About 50 kg of loose insulation board lies between a steel frame and a plate heated to 200 °C. Design what holds it, for 20 tables a year.

The frame's top is 2,940 x 1,000 mm, with crosswise tubes every 481.5 mm. Troughs hang against its outer sides, so stay within that outline. The plate's underside is 70.4 mm above the frame.

These pass through (mm from the middle; x lengthwise, y to the rear):

- 21 studs M12: x ±1,369.6 and ±888.1 at y -380, 0 and 380; x ±556.5 and 75 at y -170, 0 and 380. They come down with the plate, wearing 50 mm discs.
- Eight sensors, 10 mm thick: x ±375 and ±1,125, y 0 and 50. They move up to 5.1 mm with the plate's growth.
- Four conduits, 19.05 mm, already bent: x ±175 and ±425. They rise at y -402, turn forward 49.4 mm above the frame and end at y -503.

Loose board needs a floor and a rim, and the frame already supports a floor every 481.5 mm. Thin sheet is therefore enough: one piece of 1.52 mm DC01, laser-cut, with four walls folded up, stitch-welded to the frame and painted. It covers the whole 2,940 x 1,000 mm.

The walls are 64.4 mm high, which keeps them 6 mm below the hot plate. At the corners they meet with a 0.2 mm seam, left open because the contents are dry.

- **Stud holes, 64 mm:** the 50 mm discs have 7 mm all round while the plate is lowered.
- **Sensor holes, 32 mm:** 11 mm round each sensor, against 5.1 mm of movement.
- **Conduits:** each needs a 19.5 mm hole in the front wall and an opening in the floor. A bent tube can't enter both at once, so the floor opening is a slot 6 mm longer than it is wide. The tube is lowered 5.5 mm behind its place, just clear of the wall, and then slides forward through it.

The model, in CadQuery:

```python
"""Insulation pan."""

import cadquery as cq

SHEET = 1.52
LONG_R = 4.5
RELIEF = 0.5
CORNER_SEAM = 0.2
TUBE = 50.8
FRAME_L, FRAME_W, FRAME_Z, POST_L = 2940, 1000, 110, 428
DECK_Z = FRAME_Z + TUBE
FRAME_TOP = DECK_Z + POST_L + TUBE
END_X = (FRAME_L - TUBE) / 2
BAY = END_X / 3
PLATE_L = 3000
PLATE_T = 50
TOP = 760
PLATE_Z = TOP - PLATE_T
ZONES = 4
ZONE_L = PLATE_L / ZONES
ZONE_X = [(k - 1.5) * ZONE_L for k in range(ZONES)]
SENSOR_PASSAGE = 32
WELL_Y = (0, 50)
WELLS = [(x, y) for y in WELL_Y for x in ZONE_X]
STUD_OFFSET = 75
STUD_Y = 380
STUD_BEHIND_CABINET = -170
SUPPORTS = [(k, -1 if k in (-1, 2, 3) else 1, y) for k in range(-3, 4) for y in (-STUD_Y if abs(k) > 1 else STUD_BEHIND_CABINET, 0, STUD_Y)]
STUDS = [(k * BAY + way * STUD_OFFSET, y) for k, way, y in SUPPORTS]
PAN_H, STUD_PASSAGE = PLATE_Z - 6 - FRAME_TOP, 64
CONDUIT_X, CONDUIT_Y, CONDUIT_Z = (-425, -175, 175, 425), -402, 689
CONDUIT_HOLE = 19.5
CONDUIT_SHIFT = 6


def channel(plane, width, height, radius):
    """Section of a folded channel, open at the top."""
    x = width / 2
    r = radius + SHEET
    return (
        cq.Workplane(plane)
        .moveTo(-x, height)
        .lineTo(-x, r)
        .tangentArcPoint((-x + r, 0), relative=False)
        .lineTo(x - r, 0)
        .tangentArcPoint((x, r), relative=False)
        .lineTo(x, height)
        .lineTo(x - SHEET, height)
        .lineTo(x - SHEET, r)
        .tangentArcPoint((x - r, SHEET), relative=False)
        .lineTo(-x + r, SHEET)
        .tangentArcPoint((-x + SHEET, r), relative=False)
        .lineTo(-x + SHEET, height)
        .close()
    )


def folded_pan(length, width, height, radius):
    """Four walls that meet edge to edge above a relief at each corner."""
    gap = radius + SHEET + RELIEF
    pan = cq.Workplane()
    for plane, along, across in (("YZ", length, width), ("XZ", width, length)):
        fold = channel(plane, across, height, radius).extrude(along / 2 - gap, both=True)
        walls = (
            cq.Workplane(plane)
            .center(0, (height + gap + SHEET) / 2)
            .rarray(across - SHEET, 1, 2, 1)
            .rect(SHEET, height - gap - SHEET)
            .extrude(along / 2 - SHEET - CORNER_SEAM, both=True)
        )
        folded = fold.union(walls)
        pan = pan.union(folded) if pan.solids().size() else folded
    return pan


floor_holes = (
    cq.Workplane()
    .pushPoints(STUDS)
    .circle(STUD_PASSAGE / 2)
    .pushPoints(WELLS)
    .circle(SENSOR_PASSAGE / 2)
    .pushPoints([(x, CONDUIT_Y + CONDUIT_SHIFT / 2) for x in CONDUIT_X])
    .slot2D(CONDUIT_SHIFT + CONDUIT_HOLE, CONDUIT_HOLE, 90)
    .extrude(SHEET)
)

wall_holes = (
    cq.Workplane("XZ", origin=(0, -FRAME_W / 2, 0))
    .pushPoints([(x, CONDUIT_Z - FRAME_TOP) for x in CONDUIT_X])
    .circle(CONDUIT_HOLE / 2)
    .extrude(-SHEET)
)

result = folded_pan(FRAME_L, FRAME_W, PAN_H, LONG_R).cut(floor_holes).cut(wall_holes)
```
